The rod links an air piston to the carrier of a gripper's needles. Take its shoulder at the piston end as zero and count outwards.

- Piston: blind M4 thread, 7.8 mm deep, behind a 0.8 mm washer with a 4.3 mm hole. The washer must run true.
- Rod cover: 6 mm brass bearing bore and a 6 × 9 mm rubber lip seal. With the rod home, the cover and its circlip end at 19.5 mm.
- Carrier: 6 mm seat, 1.5 mm deep, whose floor lies at 23 mm with the rod home. An M3 screw comes through it and enters 6.6 mm.
- Stroke: 10 mm outwards from home.
- Pull: 81 N.
- Needles: they push with up to 55 N, 17.8 mm from the rod's axis.
- It must be possible to hold the rod while the joints are tightened, without marking the part that runs in the seal.
- Dry compressed air inside, lint outside; 1,200 a year.

Surface matters more than strength here. The M4 stud's relief, 3 mm across, takes the pull at 81 / 7.1 = 11 MPa. The needles push off the axis and bend the rod, with about 55 × 17.8 mm / 17 mm³ = 58 MPa at its flats. Both are low for steel. So I take 303 stainless, which turns easily and does not rust beside the seal. The running diameter is ground centreless to 5.96 mm, which leaves 0.04 mm in the cover.

The stud is 7.5 mm long. Its first 0.6 mm is a 4.2 mm pilot that centres the washer, and the rest reaches 6.7 mm into the piston.

The outer end is square at 23 mm and fits the carrier's seat. Its M3 thread is 7.5 mm deep, enough for the screw's 6.6 mm.

Two flats, 5 mm apart, take a spanner. They cover the last 3.5 mm, so they start at 19.5 mm, just outside the circlip with the rod home. At work they never enter the seal. The carrier's seat hides 1.5 mm of them, so its screw is tightened with the rod pulled out and a spanner under 2 mm thick.

The cover must not go on over this end, where the flats' sharp edges could cut the seal's lips. It goes on over the stud, before the piston. The lips stand at 5.7 mm when free, so a sharp 5.96 mm shoulder would catch them there and could cut them too. The shoulder's 0.3 mm chamfer starts at 5.36 mm and leads them on. It leaves the washer a seat 0.5 mm wide.

The model, in FreeCAD:

```python
"""Rod."""

from math import radians, tan
import FreeCAD as App
import Part
from FreeCAD import Vector

EDGE = 0.3  # edge break and lead-in
LEAD_IN = 0.5
PITCH = {3: 0.5, 4: 0.7, 5: 0.8, 6: 1}  # ISO metric coarse
DRILL_POINT = 140
BARREL_L = 38
BORE_FLOOR = 3
BUMPER_T = 1
PISTON_AT = BORE_FLOOR + BUMPER_T
PISTON_L = 8
HUB_L = 4.2
WASHER_T = 0.8
ROD_D = 5.96
ROD_OUT = 2
ROD_FLATS = 5
ROD_FLAT_L = 3.5
ROD_AT = PISTON_AT + PISTON_L + HUB_L + WASHER_T
ROD_L = BARREL_L + ROD_OUT - ROD_AT
STUD_L, STUD_RELIEF, STUD_RELIEF_D, ROD_THREAD = 7.5, 1.4, 3, 7.5  # M4 and M3
STUD_PILOT_D, STUD_PILOT = 4.2, 0.6  # centres the washer


def turned(points):
    """A round piece from its half section (radius, z)."""
    outline = [Vector(x, 0, z) for x, z in points]
    section = Part.Face(Part.makePolygon(outline + outline[:1]))
    return section.revolve(Vector(0, 0, 0), Vector(0, 0, 1), 360)


def drilled(d, depth):
    """The room that a drill leaves under z = 0."""
    point = d / 2 / tan(radians(DRILL_POINT / 2))
    return turned([(0, 0), (0, -depth - point), (d / 2, -depth), (d / 2, 0)])


def tap_drill_depth(d, depth):
    return depth + 2 * PITCH[d]


def tapped(d, depth):
    """The room of a blind tapped hole under z = 0."""
    room = drilled(d - PITCH[d], tap_drill_depth(d, depth))
    thread = Part.makeCylinder(d / 2, depth, Vector(0, 0, -depth))
    return room.fuse(thread).removeSplitter()


r, stud, relief, pilot, start = ROD_D / 2, 4 / 2, STUD_RELIEF_D / 2, STUD_PILOT_D / 2, -STUD_PILOT - STUD_RELIEF
rod = turned([
    (0, -STUD_L), (stud - LEAD_IN, -STUD_L), (stud, LEAD_IN - STUD_L), (stud, start), (relief, start), (relief, -STUD_PILOT),
    (pilot, -STUD_PILOT), (pilot, 0), (r - EDGE, 0), (r, EDGE), (r, ROD_L - EDGE), (r - EDGE, ROD_L), (0, ROD_L)])  # the shoulder's chamfer leads the seal's lips on
rod = rod.cut(tapped(3, ROD_THREAD).translated(Vector(0, 0, ROD_L)))
for y in (-ROD_FLATS / 2 - ROD_D, ROD_FLATS / 2):
    rod = rod.cut(Part.makeBox(ROD_D, ROD_D, ROD_FLAT_L, Vector(-ROD_D / 2, y, ROD_L - ROD_FLAT_L)))

result = rod
Part.show(result)
```
